Users push this lever onto a servo's shaft to work one rod, or a pair that pull in turn, with 1.2 mm wire ends at radii from 10 to 19 mm. The shaft has a 23-tooth spline, 5.9 mm over its tips, 5.3 mm over its roots and 3.5 mm long, and a 3 mm screw with a 6.5 mm head enters its end; taking that end as the datum, the servo's case begins 3.8 mm below it. The servo can stall at 0.637 N m through any one rod, the horn is taken on and off by hand, and it is packed with each of 100,000 servos a year.

Acetal suits a part that is pushed onto a spline again and again: it gives a little, springs back and wears slowly against rod ends.

The socket is moulded 0.03 mm tight on the spline and is 3.3 mm deep, so the hub stops about 0.5 mm above the case. A hub 8.5 mm across leaves 1.3 mm outside the spline's tips. The screw's head sits in a 6.9 mm recess on the outer face.

Each arm has five holes of 1.35 mm, from 10 to 19 mm out in steps of 2.25. The arms taper from a 5.1 mm radius at the middle to 2.5 at the tip, following the bending moment. At stall the outermost hole takes 0.637 / 0.019 = 34 N; the arm is 2 mm thick, and the stress at the hub's edge is about 18 MPa, far below acetal's yield of 68.

One mould half forms hub, spline and holes. Its ejectors leave the shallow round marks beside the holes.

CAD program (FreeCAD, mm):

```python
"""Two-arm horn, drawn upside down: z = 0 is its outer face, the shaft's end stops at z = 2.1 and the servo's case lies above."""

import FreeCAD as App
import Part
from FreeCAD import Vector
from math import acos, cos, degrees, radians, sin, tan

BLEND = 0.3  # the hub's rim, and the corner round the floor of the screw's recess
SPLINE_TEETH = 23
SPLINE_D = 5.9
SPLINE_ROOT_D = 5.3
SPLINE_GRIP = 0.03  # the horns push on tight by this on the diameter
HUB_D, HUB_H, SOCKET_DEPTH = 8.5, 5.4, 3.3
TWO_ARM_T = 2.0
HORN_EDGE = 0.2
HUB_BLEND = 0.4
HORN_SCREW_HOLE, HORN_RECESS = 3.2, (6.9, 0.7)
HORN_HOLE_D, MARK_D, MARK_DEPTH = 1.35, 1.2, 0.1
TWO_ARM_REACH, TWO_ARM_TIP_R, TWO_ARM_WAIST_R, TWO_ARM_PITCH = 19.0, 2.5, 5.1, 2.25
TWO_ARM_MARKS = [(6.7, 2.4), (6.7, -3.4), (11.4, 1.9), (13.5, -2.3), (17.9, 1.6)]


def polar(radius, angle):
    return radius * cos(radians(angle)), radius * sin(radians(angle))


def serration(z, play=0.0):
    step = 360 / SPLINE_TEETH
    tip_r, root_r = (SPLINE_D + play) / 2, (SPLINE_ROOT_D + play) / 2
    corners = ((root_r, -0.4), (tip_r, -0.13), (tip_r, 0.13), (root_r, 0.4))
    points = [Vector(*polar(r, (k + share) * step), z) for k in range(SPLINE_TEETH) for r, share in corners]
    return Part.Face(Part.makePolygon(points + points[:1]))


def taper_arms(root_r, reach, tip_r):
    """Two opposite arms that run from a round root to a round tip on straight tangents."""
    lean = degrees(acos((root_r - tip_r) / reach))
    (ax, ay), (bx, by) = polar(root_r, lean), polar(tip_r, lean)
    bx += reach
    end = reach + tip_r

    def line(p, q):
        return Part.LineSegment(Vector(*p), Vector(*q)).toShape()

    def arc(p, q, r):
        return Part.Arc(Vector(*p), Vector(*q), Vector(*r)).toShape()

    return Part.Face(Part.Wire([
        line((ax, -ay), (bx, -by)),
        arc((bx, -by), (end, 0), (bx, by)),
        line((bx, by), (ax, ay)),
        arc((ax, ay), (0, root_r), (-ax, ay)),
        line((-ax, ay), (-bx, by)),
        arc((-bx, by), (-end, 0), (-bx, -by)),
        line((-bx, -by), (-ax, -ay)),
        arc((-ax, -ay), (0, -root_r), (ax, -ay)),
    ]))


def edges_at(part, z):
    return [e for e in part.Edges if all(abs(p.z - z) < 0.001 for p in e.discretize(3))]


def horn(plate, thickness, holes, hole_d, marks, mark_d):
    """A horn, hub up: plate, splined hub, linkage holes and ejector marks."""
    part = plate.extrude(Vector(0, 0, thickness))
    part = part.makeFillet(HORN_EDGE, edges_at(part, thickness))

    hub_h = HUB_H - thickness
    hub = Part.makeCone(HUB_D / 2, HUB_D / 2 - hub_h * tan(radians(1)), hub_h, Vector(0, 0, thickness))
    part = part.fuse(hub).removeSplitter()
    part = part.makeFillet(HUB_BLEND, [e for e in edges_at(part, thickness) if e.isClosed()])
    part = part.makeFillet(BLEND, edges_at(part, HUB_H))

    part = part.cut(serration(HUB_H - SOCKET_DEPTH, -SPLINE_GRIP).extrude(Vector(0, 0, SOCKET_DEPTH)))
    part = part.cut(Part.makeCylinder(HORN_SCREW_HOLE / 2, HUB_H))
    part = part.cut(Part.makeCylinder(HORN_RECESS[0] / 2, HORN_RECESS[1]))
    part = part.makeFillet(BLEND, [max(edges_at(part, HORN_RECESS[1]), key=lambda e: e.Curve.Radius)])

    cutters = [Part.makeCylinder(hole_d / 2, thickness, Vector(x, y, 0)) for x, y in holes]
    cutters += [Part.makeCylinder(mark_d / 2, MARK_DEPTH, Vector(x, y, thickness - MARK_DEPTH)) for x, y in marks]
    return part.cut(cutters)


def both_arms(points):
    return [(side * x, side * y) for x, y in points for side in (-1, 1)]


def make_two_arm_horn():
    plate = taper_arms(TWO_ARM_WAIST_R, TWO_ARM_REACH, TWO_ARM_TIP_R)
    holes = both_arms([(TWO_ARM_REACH - k * TWO_ARM_PITCH, 0) for k in range(5)])
    return horn(plate, TWO_ARM_T, holes, HORN_HOLE_D, both_arms(TWO_ARM_MARKS), MARK_D)


result = make_two_arm_horn()
Part.show(result)
```
